- Supports the little finger behind the finger ring of hair scissors.
- Datum: a flat boss on the ring, 3.9 mm across; the rest points straight out from it.
- The boss has an M2.5 x 0.45 hole through a 3.05 mm wall, countersunk to 3 mm at 90 degrees. A soft liner covers the far end and must not be touched.
- The finger presses sideways with up to 10 N, as far as 16 mm out.
- The finger should find its place by feel and not slip off the end. No sharp edges.
- Scissors and rest must fit a pouch that leaves 35 mm beyond the boss.
- Skin, wet hair, disinfectant. 5,000 a year.

A plain pin would let the finger slide, so the rest narrows to a 2.7 mm waist and flares to about 4.7 mm near its rounded end. At 17 mm long it supports the width of a little finger and stays well inside the pouch.

The weak point is the stud's neck, 1.9 mm across. With the load 16.5 mm away, 10 × 16.5 / 0.67 = about 250 MPa. I therefore choose 420 stainless, hardened and tempered to 35 HRC, which leaves ample reserve and keeps it tough. The neck is a 0.5 mm round that blends into the shoulder, so there is no sharp corner where the bending is greatest.

A 3 mm stud would end only 0.05 mm short of the liner. A turned length commonly varies by ±0.1 mm, so some studs would touch it. The stud is therefore 2.8 mm long and ends 0.25 mm short, which still leaves about 1.5 mm of full thread, over three turns. The 3.8 mm foot seats on the boss outside the countersink.

The whole shape is round, so it is turned and threaded from bar, then polished and coated.

CAD program (CadQuery, mm):

```python
"""Finger rest."""

import math

import cadquery as cq

CHAMFER = 0.3
STUD_D = 2.5
STUD_L = 2.8  # stays clear of the ring's liner, even if turned 0.1 too long
NECK_D, NECK_R = 1.9, 0.5  # the thread's round relief
REST_PROFILE = [(1.9, 0), (1.35, 6.5), (2.4, 16.2)]  # foot, waist, end
REST_L, REST_CORNER = 17, 0.4


def stud():
    """An M2.5 stud below its shoulder at z = 0; the round relief blends into the shoulder."""
    r = STUD_D / 2
    neck_x = NECK_D / 2 + NECK_R
    relief_z = -NECK_R - math.sqrt(NECK_R**2 - (neck_x - r) ** 2)
    return (
        cq.Workplane("XZ")
        .moveTo(0, 0)
        .lineTo(0, -STUD_L)
        .lineTo(r - CHAMFER, -STUD_L)
        .lineTo(r, CHAMFER - STUD_L)
        .lineTo(r, relief_z)
        .threePointArc((NECK_D / 2, -NECK_R), (neck_x, 0))
        .close()
        .revolve(360, (0, 0), (0, 1))
    )


pin = stud()

# the domed end is centred on the axis
end_r, end_z = REST_PROFILE[2]
dome_h = REST_L - end_z
dome_r = (end_r**2 + dome_h**2) / (2 * dome_h)
half_angle = math.asin(end_r / dome_r) / 2
dome_mid = (
    dome_r * math.sin(half_angle),
    REST_L - dome_r + dome_r * math.cos(half_angle),
)

rest = (
    cq.Workplane("XZ")
    .moveTo(0, 0)
    .lineTo(*REST_PROFILE[0])
    .threePointArc(REST_PROFILE[1], REST_PROFILE[2])
    .threePointArc(dome_mid, (0, REST_L))
    .close()
    .revolve(360, (0, 0), (0, 1))
    .edges()
    .filter(lambda e: e.IsClosed() and e.Center().z > REST_L / 2)
    .fillet(REST_CORNER)
)

result = rest.union(pin)
```
